- Closes the right side of a laboratory machine's cabinet, and is taken off for service.
- Places are given from the cabinet's middle (y, to the back) and from the room's floor (height), in mm.
- The frame's flat side has an opening from y -290 to 290 and from 125 to 695 high. Around it are tubes 40 wide. M5 threads: y ±90 and ±270, at heights 105 and 715.
- Close to the frame's side, a bracket stands ahead of y -303.
- Three cables of 5 diameter pass at y -277, height 600, in a slit rubber grommet for a 16 hole. They stay plugged in when the cover comes off.
- A fan blows 105 m³/h into the cabinet. The air leaves here and through the opposite side. Fingers must stay out.
- The cabinet holds mains gear, so the cover is bonded to the frame: an earth wire ends on an M5 stud, welded to the cover's inside at y -210, height 660.
- Indoors, no load but handling. 30 pieces a year.

This is a lid that must breathe and must come off past live cables. The frame backs it all round, so it needs no folded rim: a flat DC01 sheet of 600 x 630 x 1.5, cut by laser. It laps 10 over the posts and 30 over the rails, and has eight 5.5 holes for the M5 screws.

Forty slots of 80 x 6 let the air out. Together they open about 0.019 m², so even if all 105 m³/h left here it would pass at 0.029 / 0.019 = 1.5 m/s. A slot 6 wide keeps out a test finger of 12.

The cables' 16 hole runs out to the front edge in a slot 12 wide. Three 5 mm cables bundle to 10.8, so the cover is pulled off the frame and then backward, and the cables leave through the slot. The earth wire is then undone from its stud; it goes back on first. The slit grommet goes in last.

CAD program (CadQuery, mm):

```python
"""Right cover, seen from outside: x runs to the back from the cabinet's middle, y up from 410 over the floor, z outward from the frame's side."""

import cadquery as cq

CLEAR = {3: 3.4, 4: 4.5, 5: 5.5, 6: 6.6, 8: 9}
FRAME_Z0, FRAME_Z1 = 85, 735
TUBE = 40
RAIL_ZS = (FRAME_Z0 + TUBE / 2, FRAME_Z1 - TUBE / 2)
FRAME_MID = (FRAME_Z0 + FRAME_Z1) / 2
COVER_SCREW_YS = (-270, -90, 90, 270)
SHEET, COVER_H, SIDE_COVER_W = 1.5, 630, 600
SCREEN_LEAD = (-277, 600)
LEAD_HOLE = 16


def side_cover():
    vent = cq.Workplane("XY").box(80, 6, SHEET, centered=(True, True, False)).edges("|Z").fillet(2.9).val()
    vents = (
        cq.Workplane("XY")
        .pushPoints([(100 * i, -200 + 16 * k) for i in range(-2, 3) for k in range(8)])
        .eachpoint(lambda loc: vent.moved(loc), useLocalCoordinates=True)
    )
    return (
        cq.Workplane("XY")
        .box(SIDE_COVER_W, COVER_H, SHEET, centered=(True, True, False))
        .edges("|Z")
        .fillet(4)
        .cut(vents)  # air outlet
        .pushPoints([(y, z - FRAME_MID) for y in COVER_SCREW_YS for z in RAIL_ZS])
        .circle(CLEAR[5] / 2)
        .cutThruAll()
    )


y, z = SCREEN_LEAD[0], SCREEN_LEAD[1] - FRAME_MID
lead_hole = cq.Workplane("XY").center(y, z).circle(LEAD_HOLE / 2).extrude(SHEET)
lead_slot = (
    cq.Workplane("XY")
    .center((y - SIDE_COVER_W) / 2, z)
    .rect(y + SIDE_COVER_W, 12)
    .extrude(SHEET)
)
cover = side_cover().cut(lead_hole).cut(lead_slot)  # it comes off over the cables

result = cover
```
